- Holds four lithium cells down in a cradle, and hangs the pack from the frame above.
- Datum: plane of the cell axes, z = 0; the cells run along y.
- Cells: 18.6 mm over their wrap, at x = ±9.45 and ±28.35, 46 g each. Foam pads 1.6 mm thick lie on top, to be squeezed by 0.5 mm.
- Cradle: flat top at z = -4.9, 89 x 18 mm. M2.5 screws rise through it at x = ±41.5, y = ±5, and stand 4.5 mm above it.
- Frame: insulating washers, 4.8 mm across, with their undersides at z = 1.1, at x = ±42.5, y = 0, with M2 screws from above.
- Above z = 2 the frame's opening leaves x within ±40.5; the ceiling is at z = 15.
- Screw force must not reach the cells.
- 15 g launch, vacuum.
- Quantity: 4 a year.

The clamp needs firm screw joints and gentle pressure on the cells, so the two are separated. Ears 6 mm high close metal to metal on the cradle. Their upper faces bear on the washers under the frame. The foam's squeeze then doesn't depend on how hard the screws are tightened: the seats have a radius of 10.4 mm, which is the cell's 9.3 plus 1.1 mm of compressed pad.

It is milled from 6061-T6 and anodised. The profile is the same through its 18 mm width, so one contour cuts it, all but the inside corners where the ears meet the end walls. The washers come within 0.1 mm of these walls, so the corners must be square: the ears' upper faces are finished from above with a square-ended cutter. The roof is 3 mm thick over each cell. The end walls are 2.1 mm, which keeps the bridge to 80 mm and lets it stand up through the frame's opening. The points between seats are cut back to lands 1.25 mm wide, to leave no sharp edges near the wraps.

The ears hold four M2.5 threads and two M2 threads.

The model, in CadQuery:

```python
"""Cell clamp. Its ears close on the cradle, so that the screws' force doesn't reach the cells, and are screwed to the frame above."""

import cadquery as cq

LONG = 14.9
CELL_D = 18.4
CELL_PITCH = 18.9
SEAT_D = 18.85
WRAP_T = 0.1
WRAP_D = CELL_D + 2 * WRAP_T
PACK_WASHER_T = 1
CELLS_X = [k * CELL_PITCH for k in (-1.5, -0.5, 0.5, 1.5)]
SADDLE_X, SADDLE_Y, CRADLE_BACK, CLAMP_BACK, CLAMP_X, CLAMP_EAR, CLAMP_CUSP = 89, 18, 2.5, 3, 80, 6, 5.5
SADDLE_SCREWS, PACK_SCREWS = [(x, y) for x in (-41.5, 41.5) for y in (-5, 5)], [(-42.5, 0), (42.5, 0)]
CRADLE_DEEP = CRADLE_BACK + WRAP_D / 2
CELL_Z = PACK_WASHER_T + CRADLE_DEEP
EAR_TOP = LONG - PACK_WASHER_T - CELL_Z  # from the cells' axes; it bears through a washer on the rib or deck above
SPLIT = EAR_TOP - CLAMP_EAR  # clamp and cradle meet here, which sets the pads' squeeze
PAD_T = 1.6
PAD_SQUEEZE = 0.5
PAD_R = WRAP_D / 2 + PAD_T - PAD_SQUEEZE

room, top = 3 * CELL_PITCH + SEAT_D + 0.3, PAD_R + CLAMP_BACK
half = [(SADDLE_X / 2, SPLIT), (SADDLE_X / 2, EAR_TOP), (CLAMP_X / 2, EAR_TOP), (CLAMP_X / 2, top)]
hollow = (
    cq.Sketch()
    .push([(x, 0) for x in CELLS_X])
    .circle(PAD_R)
    .reset()
    .rect(3 * CELL_PITCH, 2 * CLAMP_CUSP)
    .push([(0, -CLAMP_EAR)])
    .rect(room, 2 * CLAMP_EAR)
    .reset()
    .rect(room, 2 * top, mode="i")
    .clean()
)
part = (
    cq.Workplane("XZ")
    .polyline(half + [(-x, z) for x, z in half[::-1]])
    .close()
    .extrude(SADDLE_Y / 2, both=True)
    .edges("|Y and >Z")
    .fillet(6)
    .cut(cq.Workplane("XZ").placeSketch(hollow).extrude(SADDLE_Y / 2, both=True))
)
part = (
    part.copyWorkplane(cq.Workplane("XY", origin=(0, 0, EAR_TOP)))
    .pushPoints(SADDLE_SCREWS)
    .hole(2.5)
    .pushPoints(PACK_SCREWS)
    .hole(2)
)

result = part
```
